- Holds a microplate, 127.76 x 85.48 x 14.35 mm and 0.15 kg, under a travelling row of needles, and takes their priming liquid beside it.
- Datum: x from the middle, y rearward, z from the bench.
- Plate centre (8.6, -51.5), foot at z 41.
- It drops into a well in the deck (z 45), 150.6 wide from y -111.3 rearward, and 159.6 wide from y -84.3 to -47.7. Support ribs at z 36; a sump lies below.
- Eight needle pairs at 9 mm pitch, centred on y -51.5. For priming they stand at x -61 (long) and -63.5 (short, tips 4 mm higher). Long tips: z 65 raised, down to 40.
- Both kinds of tip must be soaked. Up to 150 ml/min may run in and must not reach the plate.
- Lifts out by hand, forward over a bead at z 49, under the raised needles.
- Saline, detergent, dilute bleach. 1,500 a year.

Pocket, trough and drains in one washable piece call for a moulding: ABS with walls of about 2 mm, hollow from below under the front rim and the trough.

The pocket is 128.4 x 86.1 mm where it locates the plate, about 0.3 mm free on each side, and flares by 1.5 mm at the top to lead the plate in. Short ribs carry the plate 3 mm over the floor. Two 40 x 3 mm slots drain spills to the sump.

The trough's floor is at z 42. With the long tips there, the short ones are at 46, and the weir at 47 keeps them 1 mm under. The weir is 32 mm wide, so 150 ml/min (2.5 x 10⁻⁶ m³/s) stands (2.5 x 10⁻⁶ / (1.7 x 0.032))^⅔ = 1.3 mm over it. The rim is 4 mm up. The overflow drops straight through an opening beside the weir.

The rim at z 51 also lets the tray out: raised 13.5 mm, the tray clears the bead by 0.5 mm, and its rim at 64.5 passes under the needles at 65.

CAD program (build123d, mm):

```python
"""Plate tray. The long needles reach the trough's floor and empty it; filled to its weir, it soaks the short ones too.
The pump's whole 150 ml/min stand 1.3 mm over the weir, which lies 4 mm under the rim."""

from math import radians, tan
from build123d import *

CUT = Mode.SUBTRACT
FAR = 400
TOP = 140
DECK = 45
TRAY_W = 150
TRAY_FRONT = -111
TRAY_LOW = 36
TRAY_T = 2
EAR_W, EAR_Y = 159, (-84, -48)
TRAY_R = TRAY_T / 2  # its inside corners
POCKET_L, POCKET_W, PLATE_Y, PLATE_Z = 128.4, 86.1, -51.5, 41
POCKET_LEAD, LEAD_ANGLE, OVERFLOW = 1.5, 30, (40, 3)
TROUGH_FLOOR, TROUGH_TOP, WEIR_Z, WEIR_T, DIVIDER_T = 42, 51, 47, 1.6, 2.2
POCKET_RIGHT = TRAY_W / 2 - TRAY_T - 0.2
POCKET_LEFT, POCKET_FRONT = POCKET_RIGHT - POCKET_L, PLATE_Y - POCKET_W / 2
TRAY_REAR, TROUGH_FRONT = PLATE_Y + POCKET_W / 2 + 0.2 + TRAY_T, POCKET_FRONT - 0.2 - TRAY_T


def slope(angle):
    return tan(radians(angle))


def tray_plan(grow, rear, front=TRAY_FRONT):
    """The tray's outline at the deck, with its two finger bays."""
    with BuildSketch(Plane.XY.offset(DECK)) as outline:
        with Locations((0, (front - grow + rear) / 2)):
            RectangleRounded(TRAY_W + 2 * grow, rear - front + grow, 3 + grow)
        with Locations((0, sum(EAR_Y) / 2)):
            RectangleRounded(EAR_W + 2 * grow, EAR_Y[1] - EAR_Y[0] + 2 * grow, 3 + grow)
    return outline.sketch


def trough_plan():
    """The priming trough's outside, left of the plate; it takes in the left finger bay."""
    with BuildSketch(Plane.XY.offset(DECK)) as outline:
        add(Pos(0, 0, -DECK) * tray_plan(0, TRAY_REAR))
        with Locations((POCKET_LEFT, TROUGH_FRONT)):
            Rectangle(FAR, FAR, align=(Align.MAX, Align.MIN), mode=Mode.INTERSECT)
    return outline.sketch


def trough_room(inset, right, z):
    """The room inside the trough, or under it, at height z."""
    with BuildSketch(Plane.XY.offset(z)) as outline:
        with Locations((right, TROUGH_FRONT + inset)):
            RectangleRounded(right + TRAY_W / 2 - inset, TRAY_REAR - TROUGH_FRONT - 2 * inset, TRAY_R + 0.5, align=(Align.MAX, Align.MIN))
    return outline.sketch


def trough_overflow():
    """The trough's wall is a weir along the left finger bay, which is open below: what runs over falls straight into the sump."""
    left = TRAY_T - EAR_W / 2
    with BuildPart() as overflow:
        for right, low in ((TRAY_T - TRAY_W / 2 - WEIR_T, TRAY_LOW), (2 * TRAY_T - TRAY_W / 2, WEIR_Z)):
            with BuildSketch(Plane.XY.offset(TROUGH_TOP)):
                with Locations((left, sum(EAR_Y) / 2)):
                    RectangleRounded(right - left, EAR_Y[1] - EAR_Y[0] - 2 * TRAY_T, 1, align=(Align.MIN, Align.CENTER))
            extrude(amount=low - TROUGH_TOP, taper=1)
    return overflow.part


def pocket_section(plane, low, high, low_top=DECK):
    """The pocket across two of its walls: drafted where they locate the plate, and flared above to lead it in."""
    floor = TRAY_LOW + TRAY_T

    def wall(edge, way, top):
        knee = top - POCKET_LEAD / slope(LEAD_ANGLE)
        return [(edge + way * (z - PLATE_Z) * slope(1), z) for z in (floor, knee)] + [(edge + way * POCKET_LEAD, z) for z in (top, TOP)]
    with BuildSketch(plane) as section:
        Polygon(*wall(high, 1, DECK), *wall(low, -1, low_top)[::-1], align=None)
    return section.sketch


def tray_coring():
    """The front rim and the trough are hollow from below."""
    with BuildPart() as coring:
        with BuildSketch(Plane.XY.offset(TRAY_LOW)):
            with Locations((0, (TRAY_FRONT + POCKET_FRONT) / 2 - 0.2)):
                RectangleRounded(TRAY_W - 2 * TRAY_T - 0.2, POCKET_FRONT - TRAY_FRONT - 2 * TRAY_T - 0.8, 1.5)
        extrude(amount=DECK - TRAY_T - TRAY_LOW, taper=1)
        extrude(trough_room(TRAY_T + 0.1, POCKET_LEFT - TRAY_T, TRAY_LOW), TROUGH_FLOOR - TRAY_T - TRAY_LOW, taper=1)
        fillet([edge for roof in coring.faces().sort_by(Axis.Z)[-2:] for edge in roof.edges()], TRAY_R)
    return coring.part


floor, middle = TRAY_LOW + TRAY_T, POCKET_RIGHT - POCKET_L / 2
with BuildPart() as pocket:
    extrude(pocket_section(Plane.XZ, POCKET_LEFT, POCKET_RIGHT, TROUGH_TOP), FAR, both=True)
    extrude(pocket_section(Plane.YZ, POCKET_FRONT, POCKET_FRONT + POCKET_W), FAR, both=True, mode=Mode.INTERSECT)
    with BuildSketch(Plane.XY.offset(DECK)):  # finger bay
        with Locations((EAR_W / 2 - TRAY_T, sum(EAR_Y) / 2)):
            RectangleRounded(12, EAR_Y[1] - EAR_Y[0] - 2 * TRAY_T, TRAY_R + 0.5, align=(Align.MAX, Align.CENTER))
    extrude(amount=floor - DECK, taper=1)
    fillet(pocket.faces().sort_by(Axis.Z)[0].edges(), TRAY_R)
with BuildPart() as trough:
    extrude(trough_room(TRAY_T, POCKET_LEFT - DIVIDER_T, TROUGH_TOP), TROUGH_FLOOR - TROUGH_TOP, taper=1)
    fillet(trough.faces().sort_by(Axis.Z)[0].edges(), TRAY_R)
with BuildPart() as tray:
    extrude(tray_plan(0, TRAY_REAR), TRAY_LOW - DECK, taper=1)
    extrude(trough_plan(), TROUGH_TOP - DECK, taper=1)
    fillet(tray.edges().filter_by(Axis.X).sort_by_distance((POCKET_LEFT - 10, TROUGH_FRONT, DECK))[0], TRAY_R)
    add(trough.part, mode=CUT)
    add(trough_overflow(), mode=CUT)
    add(pocket.part, mode=CUT)
    add(tray_coring(), mode=CUT)
    with BuildSketch(Plane.XY.offset(PLATE_Z)):  # ribs that the plate's flange stands on
        with Locations((middle, PLATE_Y)), GridLocations(POCKET_L - 24, POCKET_W - 4, 2, 2):
            Rectangle(1.3, 6)
    extrude(amount=floor - PLATE_Z - 0.5, taper=-1)
    with BuildSketch(Plane.XY.offset(floor)):  # what runs over drains into the sump
        with Locations((middle, POCKET_FRONT + TRAY_R + OVERFLOW[1] / 2 + 0.3)), GridLocations(OVERFLOW[0] + 10, 0, 2, 1):
            SlotOverall(*OVERFLOW)
    extrude(amount=-TRAY_T, mode=CUT)

result = tray.part
```
